Worn cables on this stage are unplugged at the carriage, from below, with the axes stacked. The bracket holds the two sockets they plug into, under the roof of a cable guide that travels with the carriage.

Datum, mm: x 0 at the carriage's side, z 0 at the roof's underside, y 0 at the face on which the sockets' flanges bear.

- Snap-in sockets, mouths toward -y, both at z -13.5: one 14.5 x 8.5 at x -36.5, one 20.5 x 8.5 at x -14.5. Flange and barbs are 2.0 apart.
- The roof has M3 threads at (-39, -10.5) and (-12, -10.5).
- A 4 mm air tube runs along the roof at x -28 and must pass.
- Room: x -47 to 0, down to z -27.

It takes the push and pull of plugging by hand, and 2 m/s². Cleanroom. Two a stage, 80 a year.

Two sockets must hang below a roof and face the incoming cables, which a single bent angle does. I laser-cut it from 5052-H32 sheet, bend one leg down and anodise it.

- **Thickness:** 1.9 mm, because the sockets grip 2.0 mm between flange and barbs.
- **Openings:** 0.1 mm larger than the sockets on every side. Their upper edges lie 9.15 mm below the roof, clear of the bend, so the sheet is flat where the barbs catch.
- **Leg:** 21.5 mm long, which leaves 3.65 mm of sheet under the openings and stays within the guide.
- **Notch:** 9 mm wide and 7 mm deep at x -28, for the air tube. It runs through the whole flange and splits it in two, so each half has its own M3 screw.
- **Flange:** 16 mm long, pointing toward the plugs and lying above them.

CAD program (FreeCAD, mm):

```python
"""Coupling bracket."""

import math

import FreeCAD as App
import Part
from FreeCAD import Vector

SHEET = 1.9
GUIDE_W, LANES = 47, ((-37.5, 7), (-28, 6), (-15.5, 5.5))  # middle and width: motor, air, encoder
COUPLINGS = ((-36.5, 14.5), (-14.5, 20.5))  # middle and width of the sockets for Micro-Fit 3.0: motor 2 x 4, encoder 2 x 6
COUPLING_H = 8.5
COUPLING_Z = -13.5
COUPLING_PLAY = 0.1
ANGLE_W = 46
ANGLE_L = 16
ANGLE_H = 21.5
ANGLE_R = 2
TUBE_NOTCH = (9, 7)
ANGLE_SCREWS = [(x, -10.5) for x in (-39, -12)]
CLEAR = {3: 3.4, 4: 4.5, 5: 5.5, 6: 6.6}


def bent_section(x, height, length, thickness):
    """Section of a bent sheet at x; its outer face goes up to z = 0 and then back along -y."""
    r = 2 * thickness  # outer bend radius and, on both axes, the depth of its centre
    outer_mid = -r + r * math.sqrt(0.5)
    inner_mid = -r + (r - thickness) * math.sqrt(0.5)
    edges = [
        Part.LineSegment(Vector(x, 0, -height), Vector(x, 0, -r)),
        Part.Arc(Vector(x, 0, -r), Vector(x, outer_mid, outer_mid), Vector(x, -r, 0)),
        Part.LineSegment(Vector(x, -r, 0), Vector(x, -length, 0)),
        Part.LineSegment(Vector(x, -length, 0), Vector(x, -length, -thickness)),
        Part.LineSegment(Vector(x, -length, -thickness), Vector(x, -r, -thickness)),
        Part.Arc(Vector(x, -r, -thickness), Vector(x, inner_mid, inner_mid), Vector(x, -thickness, -r)),
        Part.LineSegment(Vector(x, -thickness, -r), Vector(x, -thickness, -height)),
        Part.LineSegment(Vector(x, -thickness, -height), Vector(x, 0, -height)),
    ]
    return Part.Face(Part.Wire([e.toShape() for e in edges]))


def coupling_cutouts():
    """Openings for the two sockets, from the bracket's top."""
    cutouts = []
    h = COUPLING_H + 2 * COUPLING_PLAY
    for x, width in COUPLINGS:
        w = width + 2 * COUPLING_PLAY
        cutouts.append(Part.makeBox(w, 2 * ANGLE_L, h, Vector(x - w / 2, -ANGLE_L, COUPLING_Z - h / 2)))
    return cutouts


section = bent_section(-GUIDE_W / 2 - ANGLE_W / 2, ANGLE_H, ANGLE_L, SHEET)
bracket = section.extrude(Vector(ANGLE_W, 0, 0))

# the free corners of both legs
corners = [
    e for e in bracket.Edges
    if abs(e.Length - SHEET) < 1e-4
    and (abs(e.CenterOfMass.z + ANGLE_H) < 1e-4 or abs(e.CenterOfMass.y + ANGLE_L) < 1e-4)
]
bracket = bracket.makeFillet(ANGLE_R, corners)

cuts = coupling_cutouts()
cuts.append(Part.makeBox(TUBE_NOTCH[0], 4 * ANGLE_L, 2 * TUBE_NOTCH[1],
                         Vector(LANES[1][0] - TUBE_NOTCH[0] / 2, -2 * ANGLE_L, -TUBE_NOTCH[1])))
for x, y in ANGLE_SCREWS:
    cuts.append(Part.makeCylinder(CLEAR[3] / 2, 3 * SHEET, Vector(x, y, -2 * SHEET)))

result = bracket.cut(cuts).removeSplitter()
Part.show(result)
```
